This body joins a clamped hygienic pipe to a threaded valve or gauge. Take the sealing face as datum.

- Clamp side: flange 50.5 mm, rim 2.85 mm thick, then a 20 degree back cone; bore 22.1 mm; half-round gasket groove, 1.6 mm radius, on a 43.5 mm circle in the datum face.
- Far end, at most 45 mm from the datum: accepts a taped, right-hand R3/4 tapered male (ISO 7-1), up to 16.3 mm deep.
- Loads: 30 bar test pressure, 2.3 kN from the clamp, and 40 N m of tightening by a 25 mm wide strap.
- Wetted by water, caustic and ethanol; steamed at 135 °C; no chlorine.
- Must drain upright with either end up. Sealing face and bore Ra 0.8 micron or finer.
- Mass up to 150 g.
- 20,000 are needed a year.

The tapered male sets the hardest load: it wedges the threaded end open. A 30 mm barrel would leave 1.78 mm over the roots of a parallel Rp3/4 thread. I estimate up to 190 MPa there at 40 N m, and 22 MPa more at 30 bar: 212 MPa, against 205 MPa yield for 304 at room temperature and about 150 MPa at 135 °C. It would be too weak, so the barrel is 31.5 mm. That leaves 2.53 mm over the roots, and brings the stress down to 149 MPa cold at 30 bar and about 135 MPa in steam, for a mass of about 144 g; this needs a test, also with steam.

The thread keeps full depth for 17.2 mm, past the longest male, then fades out, because a relief groove would trap residue. A 10 degree cone leads from the 24.2 mm core to the 22.1 mm bore, so no ledge holds liquid.

At 40 mm long, the body has 31.6 mm of straight barrel for the strap, and for the collet that holds it while the sealing face is cut.

It is turned from annealed bar, with the gasket groove cut by a round-nosed tool in the same hold as the sealing face. The groove's lips are broken by 0.2 mm to spare the gasket; the bore's edge by only 0.1 mm, to leave no notch. Polishing and passivation finish it.

The part in CadQuery (millimetres):

```python
"""Body. The axis is Z, with the sealing face on z = 0."""

from math import ceil, cos, radians, sin, tan
import cadquery as cq

FLANGE_D = 50.5
RIM = 2.85
BACK_ANGLE = 20
RIM_R = 0.4
GROOVE_D = 43.5  # circle of the gasket groove
GROOVE_R = 1.6  # half-round seat of the gasket's bead
GROOVE_BREAK = 0.2  # on both lips, so that they don't cut the gasket
BORE_D = 22.1  # flush with the 1 inch gasket and the opposite ferrule
BORE_BREAK = 0.1  # only takes the burr off, and leaves no notch beside the gasket
LENGTH = 40
BARREL_D = 31.5  # leaves 2.53 over the thread's roots, which the tapered male wedges open
NECK_R = 2.5
EDGE_BREAK = 0.3
CORE_LENGTH = 20  # from the mouth to the cone that leads into the bore
CONE_ANGLE = 10  # a side, so that flushing meets no ledge
THREAD_D = 26.44  # BSP rather than NPT, which has the same pitch
CORE_D = 24.2
PITCH = 1.814
THREAD_ANGLE = 55
ROOT_FLAT = 0.3
TURNS = 9.5  # at full depth, so that the longest R3/4 male, 16.3, seals before the run-out
RUN_OUT_ANGLE = 45  # behind them the groove fades into the core
MOUTH_D = 27  # where the 45 degree lead-in meets the end face
NECK_Z = RIM + (FLANGE_D - BARREL_D) / 2 * tan(radians(BACK_ANGLE))
CORE_Z = LENGTH - CORE_LENGTH
BORE_Z = CORE_Z - (CORE_D - BORE_D) / 2 / tan(radians(CONE_ANGLE))
LEAD_IN = (MOUTH_D - CORE_D) / 2
THREAD_DEPTH = (THREAD_D - CORE_D) / 2
THREAD_END = LENGTH - TURNS * PITCH


def thread_groove(helix):
    """One turn of the thread's groove, up from z = 0 along a helix at its root."""
    root, depth = THREAD_D / 2, THREAD_DEPTH + 0.1
    half = ROOT_FLAT / 2 + depth * tan(radians(THREAD_ANGLE / 2))
    return (
        cq.Workplane("XZ")
        .polyline([(root, -ROOT_FLAT / 2), (root, ROOT_FLAT / 2), (root - depth, half), (root - depth, -half)])
        .close()
        .sweep(helix, isFrenet=True)
    )


slant = PITCH / cos(radians(RUN_OUT_ANGLE))  # one pitch, measured along the run-out's cone
turn = thread_groove(cq.Wire.makeHelix(PITCH, PITCH, THREAD_D / 2))
run_out = thread_groove(cq.Wire.makeHelix(slant, slant, THREAD_D / 2, angle=-RUN_OUT_ANGLE))

# Flange, clamp cone and barrel, with the thread's core, the bore and the gasket groove
groove_x = GROOVE_D / 2
lip_x = GROOVE_R * cos(GROOVE_BREAK / GROOVE_R)
lip_z = GROOVE_R * sin(GROOVE_BREAK / GROOVE_R)
body = (
    cq.Workplane("XZ")
    .moveTo(BORE_D / 2 + BORE_BREAK, 0)
    .lineTo(groove_x - GROOVE_R - GROOVE_BREAK, 0)
    .lineTo(groove_x - lip_x, lip_z)
    .threePointArc((groove_x, GROOVE_R), (groove_x + lip_x, lip_z))
    .lineTo(groove_x + GROOVE_R + GROOVE_BREAK, 0)
    .lineTo(FLANGE_D / 2, 0)
    .lineTo(FLANGE_D / 2, RIM)
    .lineTo(BARREL_D / 2, NECK_Z)
    .lineTo(BARREL_D / 2, LENGTH - EDGE_BREAK)
    .lineTo(BARREL_D / 2 - EDGE_BREAK, LENGTH)
    .lineTo(MOUTH_D / 2, LENGTH)
    .lineTo(CORE_D / 2, LENGTH - LEAD_IN)
    .lineTo(CORE_D / 2, CORE_Z)
    .lineTo(BORE_D / 2, BORE_Z)
    .lineTo(BORE_D / 2, BORE_BREAK)
    .close()
    .revolve(360, (0, 0, 0), (0, 1, 0))
)
body = body.edges("%CIRCLE").edges(cq.selectors.NearestToPointSelector((0, 0, NECK_Z))).fillet(NECK_R)
body = body.edges("%CIRCLE").edges(cq.selectors.RadiusNthSelector(-1)).fillet(RIM_R)

# Thread: one turn of its groove, repeated at each pitch and out through the mouth, and the run-out behind it
for k in range(ceil(TURNS)):
    body = body.cut(turn.translate((0, 0, THREAD_END + k * PITCH)))
body = body.cut(run_out.rotate((0, 0, 0), (1, 0, 0), 180).translate((0, 0, THREAD_END)))

result = body
```
